A 40 kg spraying drone lands on two parallel runners, and this is one of them; 400 are needed a year. Two clamp rings, each 23 mm long with an 18.15 mm bore, hold it 66 mm either side of its middle. A foam sleeve 163 mm long covers each end and must stay clear of the rings. In the worst landing one end takes 590 N upward. The drone's mass centre is about 400 mm above the ground, over the runner's middle, and it must not tip endwise on a 20 degree slope. It lands on stony, wet ground with spray residue.

The rings fix the outside at 18 mm, so length, wall and alloy remain. It is sawn from drawn tube, with no holes to weaken it, and anodised.

A 20 degree slope needs 400 × tan 20 = 146 mm to each side of the middle. Two sleeves and the rings need more: at 516 mm the bare middle is 190 long, and each ring clears its sleeve by 17 mm. The drone then tips only at 33 degrees.

The end stands 180 mm beyond the ring's face, so the landing bends the tube with 590 × 0.180 = 106 N m. With a 1.5 mm wall the section modulus is 296 mm³ and the stress 360 MPa. That rules out 6061-T6, which yields at about 240; 7075-T6 yields at about 500. A 1 mm wall would see 495 MPa and leave no margin.

The model, in build123d:

```python
"""Skid, stood on end: z runs along the tube from one end at z = 0, so the brief's middle is at z = 258."""

from build123d import *

KEEPER_HOLE = 3.2
GEAR_D = 18
LEG_WALL = 1.5
SKID_L = 516
UP = (Align.CENTER, Align.CENTER, Align.MIN)
Y = Vector(0, 1, 0)


def stand(point, way):
    """A place at the point, with its z along the way."""
    return Location(Plane(origin=point, z_dir=way))


length = SKID_L
wall = LEG_WALL
bolts = ()

with BuildPart() as tube:
    Cylinder(GEAR_D / 2, length, align=UP)
    Hole(GEAR_D / 2 - wall)
    for z in bolts:
        with Locations(stand((0, 0, z), Y)):
            Hole(KEEPER_HOLE / 2)

result = tube.part
```
